- Hollow shaft from which a robot's forearm hangs. It turns endlessly, driven with 0.5 N m x 60/14 = 2.1 N m.
- Datum: its axis, z = 0 on top of the upper bearing.
- Two angular-contact bearings, 25 mm bore, at z = -15.5 to -8.5 and -7 to 0; inner rings 28.8 mm outside, outer rings 29 mm inside. A ground steel ring, 28 mm outside and 1.5 mm thick, fills the gap between the inner rings. A belt wheel on top must clamp the inner rings; its spigot reaches z = -1.6.
- The upper arm ends at z = -15.5. The forearm's cover lies at z = -24.8 and has a 41 mm hole. The forearm's seat is at z = -43.5.
- A slip ring of 12.5 mm diameter hangs inside down to z = -19. Its leads go on toward the wrist.
- Bending stays below 28.8 N x 0.2 m + 2.5 N x 0.379 m = 6.7 N m.
- The plate is 379 mm from this axis and enters nests with 0.3 mm a side.
- 200 a year.

Bearing seat, shoulder and hub must share one axis, so the shaft is turned from 75 mm bar. Aluminium 6061 is strong enough: at the lower bearing the section is 25 mm outside and 13 mm inside, and 6,700 / 1,420 mm³ = 4.7 MPa.

The 28 mm shoulder touches only the inner ring. The seat ends at z = -2, which is 0.4 mm short of the wheel's spigot. The wheel's three M3 screws therefore clamp the rings and do not bottom on the shaft.

A flange of 73 x 8 mm fills the space between the arm and the forearm's cover, with gaps of 1 and 0.3 mm.

The 40 mm hub takes four M4 screws and two 5 mm pins on a 14 mm radius. The pins fix the angle: a slip of 0.02 mm there would move the plate 0.02 x 379 / 14 = 0.5 mm.

The 13 mm bore leaves room for the slip ring. A slot 9 mm wide leads its wires out toward the wrist. It is open at the hub's foot, so they can enter the forearm before the hub is set on it.

The model, in OpenSCAD:

```openscad
// Elbow shaft.

$fn = 96;
eps = 0.01;

ELBOW_Z = 175;
WRIST_Z = 122.5;
BEARING_BORE = 25;
BEARING_H = 7;
LIP_T = 1.5;
NOSE_Z = -2 * BEARING_H - LIP_T;
DECK_Z = 9;
SHAFT_TOP = -2;
SHAFT_BORE = 13;
SHOULDER_D = 28;
ELBOW_D = 74;
FLANGE_Z = -24.5;
FLANGE_T = 8;
HUB_D = 40;
HUB_Z = WRIST_Z + DECK_Z - ELBOW_Z;
WIRE_SLOT_W = 9;
WIRE_SLOT_H = 13;
THREAD_PITCH = [[3, 0.5], [4, 0.7]];

module around(r, n, start = 0) {
    for (k = [0 : n - 1])
        rotate(start + 360 * k / n) translate([r, 0, 0]) children();
}

module disc(d, z0, z1) {
    translate([0, 0, z0]) cylinder(d = d, h = z1 - z0);
}

// The tapped face lies at z = 0, with z out of it; grip is what the screw clamps.
module tap(d, length, grip) {
    pitch = lookup(d, THREAD_PITCH);
    depth = length - grip + 2 * pitch;
    disc(d, -depth, eps);
    disc(d - pitch, -depth - 3 * pitch, eps);
}

// A pin is pressed half way into the face.
module seat(d, length) {
    disc(d, -length / 2 - 1, eps);
}

difference() {
    union() {
        disc(BEARING_BORE, NOSE_Z - eps, SHAFT_TOP);
        disc(SHOULDER_D, FLANGE_Z, NOSE_Z);
        disc(ELBOW_D - 1, FLANGE_Z, FLANGE_Z + FLANGE_T);
        disc(HUB_D, HUB_Z, FLANGE_Z + eps);
    }

    disc(SHAFT_BORE, HUB_Z - eps, SHAFT_TOP + eps);

    // open below, so that the leads enter the forearm first
    translate([-WIRE_SLOT_W / 2, -HUB_D, HUB_Z - eps])
        cube([WIRE_SLOT_W, HUB_D, WIRE_SLOT_H + eps]);

    // Wheel screws
    translate([0, 0, SHAFT_TOP]) around(9.7, 3, 90) tap(3, 10, 5);

    translate([0, 0, HUB_Z]) rotate([180, 0, 0]) {
        // Hub screws
        around(14, 4, 45) tap(4, 16, 7.5);
        // Hub dowels
        around(14, 2) seat(5, 12);
    }
}
```
